- Closes the lower end of a gripper's body over the wiring, and is also one of its mounting faces.
- Datum: the body's lower face, z = 0, centred. Outline 55 x 38, corners R3; mouth 42 x 32, corners R4, with a recess 12.3 wide at its left end, out to x −26; M2.5 threads 6.5 deep on 47 x 30.
- Hanging below that face: plugs to 2.2, a wire clip to 4.4 and wire bends to 5.1 mm. Just inside the mouth, connectors reach x −19.2.
- Robot plate underneath: four M3 on 48 x 16, and 3 mm dowels at x ±24, y 0.
- Worst load when mounted here: 76 N sideways, 93.5 mm above the datum.
- Indoors, dry; the joint must keep out a 1 mm wire (IP40).
- Whole gripper at most 120 mm high, of which 100.5 lies above the datum. 800 a year.

The cap has to clear the wires in the middle and carry screws round the edge. I mill it from 6061 plate in two set-ups and anodise it.

It is 7.5 mm high. A 2 mm floor leaves 5.5 mm below the seam, just clear of the lowest wire bends. The hollow is 39.6 x 29.6 mm, so the end walls stay 7.7 mm thick. They take the M3 threads, 4.5 deep, without breaking into the wiring room.

A spigot 1.5 mm high, with 0.1 mm of play in the mouth, centres the cap and covers the seam. Only at the recess does it stand away from the body's wall; there 1.3 mm of flat face, held shut by the screws, keeps the wire out. Its wall is only 1.15 mm, which keeps it off the connectors.

Four M2.5 screws sit in counterbores 3 mm deep, so their heads stay below the mounting face. The sideways load makes 76 x 93.5 = 7,100 N mm at the seam. Over the 30 mm between screw rows that is about 120 N per screw.

The part in build123d (millimetres):

```python
"""Bottom cap. Z = 0 is its mounting face; the body's lower face, the brief's datum, lies at Z = 7.5."""

import math
from build123d import *

WIDTH, DEPTH, CORNER_R = 55, 38, 3
CAP_H = 7.5
SEAM = 0.2  # chamfer on each side of a seam
LEAD = 0.3  # lead-in of the spigot
EDGE_R = 1  # lower edge of the cap
PITCH = {2: 0.4, 2.5: 0.45, 3: 0.5, 12: 1.5}
CLEARANCE = {2: 2.4, 2.5: 2.9}
COUNTERBORE = {2: 4.2, 2.5: 4.8}
DRILL_ANGLE = 118
MOUNT_M, MOUNT_THREAD, MOUNT_DRILL = 3, 4.5, 5.5  # depths
LOCATOR_D, LOCATOR_SLOT, LOCATOR_DEPTH, LOCATOR_DRILL = 3, 4, 3.2, 3.7  # depths
MOUNT_CHAMFER = 0.15
BOTTOM_PATTERN = (48, 16)
POCKET_W = 42
POCKET_D = 32
MOUTH_R = 4
CAP_FLOOR, LIP_H, LIP_T, LIP_PLAY = 2, 1.5, 1.2, 0.1
CASE_M = 2.5
CASE_SINK = 3
CAP_SCREWS = (47, 30)
DOWN = (Align.CENTER, Align.CENTER, Align.MAX)


def corners(pattern):
    return [(sx * pattern[0] / 2, sy * pattern[1] / 2) for sx, sy in ((-1, -1), (1, -1), (1, 1), (-1, 1))]


def underside(z=0, x=0, y=0):
    """A plane whose holes run upward."""
    return Plane((x, y, z), x_dir=(1, 0, 0), z_dir=(0, 0, -1))


def drill_point(d):
    return d / 2 / math.tan(math.radians(DRILL_ANGLE / 2))


def turned(*profile):
    """A solid of revolution about Z through (radius, z) points."""
    with BuildPart() as solid:
        with BuildSketch(Plane.XZ):
            Polygon(*profile, align=None)
        revolve(axis=Axis.Z)
    return solid.part


def tapped_hole(m, thread, drill):
    """A blind thread at its major diameter, over its tap drill."""
    core = m - PITCH[m]
    return turned((0, 0), (m / 2, 0), (m / 2, -thread), (core / 2, -thread), (core / 2, -drill), (0, -drill - drill_point(core)))


def mounting_face(pattern):
    """What a mounting face takes away: four threads, a dowel hole on the left and a dowel slot on the right."""
    thread = tapped_hole(MOUNT_M, MOUNT_THREAD, MOUNT_DRILL)
    with BuildPart() as holes:
        with Locations(*corners(pattern)):
            add(thread)
        with Locations((-pattern[0] / 2, 0)):
            Cylinder(LOCATOR_D / 2, LOCATOR_DRILL, align=DOWN)
        with BuildSketch():
            with Locations((pattern[0] / 2, 0)):
                SlotOverall(LOCATOR_SLOT, LOCATOR_D)
        extrude(amount=-LOCATOR_DEPTH)
        with BuildSketch(Plane.XY.offset(-MOUNT_CHAMFER)):  # chamfers of the six mouths
            with Locations(*corners(pattern)):
                Circle(MOUNT_M / 2)
            with Locations((-pattern[0] / 2, 0)):
                Circle(LOCATOR_D / 2)
            with Locations((pattern[0] / 2, 0)):
                SlotOverall(LOCATOR_SLOT, LOCATOR_D)
        extrude(amount=MOUNT_CHAMFER, taper=-45)
    return holes.part


mounting = mounting_face(BOTTOM_PATTERN)
with BuildPart() as cap:
    with BuildSketch():
        RectangleRounded(WIDTH, DEPTH, CORNER_R)
    extrude(amount=CAP_H)
    chamfer(cap.edges().group_by(Axis.Z)[-1], SEAM)
    fillet(cap.edges().group_by(Axis.Z)[0], EDGE_R)
    with BuildSketch(Plane.XY.offset(CAP_H)):  # spigot
        RectangleRounded(POCKET_W - LIP_PLAY, POCKET_D - LIP_PLAY, MOUTH_R - LIP_PLAY / 2)
    extrude(amount=LIP_H)
    chamfer(cap.edges().group_by(Axis.Z)[-1], LEAD)
    with BuildSketch(Plane.XY.offset(CAP_FLOOR)):  # room of the plugs, the clip and the wires
        RectangleRounded(POCKET_W - 2 * LIP_T, POCKET_D - 2 * LIP_T, MOUTH_R - LIP_T)
    extrude(amount=CAP_H + LIP_H, mode=Mode.SUBTRACT)
    with Locations(underside()):
        add(mounting, mode=Mode.SUBTRACT)
        with Locations(*corners(CAP_SCREWS)):
            CounterBoreHole(CLEARANCE[CASE_M] / 2, COUNTERBORE[CASE_M] / 2, CASE_SINK, CAP_H)

result = cap.part
```
